- Backs a hinged bumper of a small robot: its springs and end buffers push against this part. Two a year.
- Datum: the middle of the bumper's pivot axis; x outward, z up.
- Fixed under a 2 mm deck whose underside is at z 6, by M3 screws from above at x −19, y −85, 0 and 85.
- The bumper rests leaning out 7°. In axes leaning with it, two springs, 8 mm across, need a seat at x −5, y ±103, z −20.
- An M3 stud runs through each spring to a nut and washer behind the seat, and tilts 20° as the bumper swings.
- Two 12 mm rubber buffers sit in the same plane at y ±85, z −26.
- Chassis rails begin at y ±110.
- Load: 14 N a spring; 160 N on both buffers when the robot pushes on.

Springs, nuts and buffers all want one flat seat parallel to the resting bumper, and the deck wants a level flange. One fold gives both, so I cut and bend 3 mm 5052 with 97° between flange and web.

The buffers decide the bending: 160 N x 32 mm up to the deck, over 216 x 3² / 6 = 324 mm³, is 16 MPa. Thickness is needed more for threads. At 3 mm the flange takes six turns of M3, so the screws go in from above without loose nuts.

The piece is 216 mm long, which carries the spring seats at ±103 and stays 2 mm clear of the chassis rails. The studs pass through upright slots, 4 x 6 mm, set 1 mm high because the studs tilt and rise in them. The slots are still shorter than the springs are wide. The web ends 33 mm below the pivot, just under the buffers.

The part in CadQuery (millimetres):

```python
"""Bumper rail."""

from math import cos, radians, sin, tan
import cadquery as cq

PLATE_T = 2
BUMPER_T = 1.5
DECK_Z = 143
UNDER_Z = DECK_Z - PLATE_T
PIVOT_X = 188
PIVOT_Z = 135
LEAN = 7
BUMPER_FACE = 13
STUD_Y = 103
STUD_DROP = 20
SPRING_L = 16.5
WEB_X = BUMPER_FACE - BUMPER_T - SPRING_L
RAIL_T, STUD_SLOT_W, STUD_SLOT_L = 3, 4, 6
RAIL_L, RAIL_IN_X, RAIL_DROP, RAIL_SCREW_X, RAIL_SCREW_YS = 216, 163, 33, 169, (-85, 0, 85)
SIDES = (-1, 1)


def foot(x):
    """The low end of the web's face that lies at x before it leans."""
    a = radians(LEAN)
    return x * cos(a) + RAIL_DROP * sin(a), x * sin(a) - RAIL_DROP * cos(a)


def corner(x, z):
    """The point at height z on the web's face that lies at x before it leans."""
    return x / cos(radians(LEAN)) - z * tan(radians(LEAN)), z


top = UNDER_Z - PIVOT_Z
outer = corner(WEB_X, top)
inner = corner(WEB_X - RAIL_T, top - RAIL_T)
end_x = RAIL_IN_X - PIVOT_X

rail = (
    cq.Workplane("XZ")
    .polyline([foot(WEB_X), outer, (end_x, top), (end_x, top - RAIL_T), inner, foot(WEB_X - RAIL_T)])
    .close()
    .extrude(RAIL_L / 2, both=True)
    .edges("|Y").edges(cq.selectors.NearestToPointSelector((outer[0], 0, outer[1])))
    .fillet(2 * RAIL_T)
    .edges("|Y").edges(cq.selectors.NearestToPointSelector((inner[0], 0, inner[1])))
    .fillet(RAIL_T)
)

screw_holes = (
    cq.Workplane("XY", origin=(RAIL_SCREW_X - PIVOT_X, 0, top))
    .pushPoints([(0, y) for y in RAIL_SCREW_YS])
    .circle(3 / 2)
    .extrude(-RAIL_T)
)

stud_slots = (
    cq.Workplane("YZ", origin=(WEB_X, 0, (STUD_SLOT_L - STUD_SLOT_W) / 2 - STUD_DROP))  # the studs rise as the bumper swings
    .pushPoints([(j * STUD_Y, 0) for j in SIDES])
    .slot2D(STUD_SLOT_L, STUD_SLOT_W, 90)
    .extrude(-RAIL_T)
    .rotate((0, 0, 0), (0, 1, 0), -LEAN)
)

result = rail.cut(screw_holes).cut(stud_slots)
```
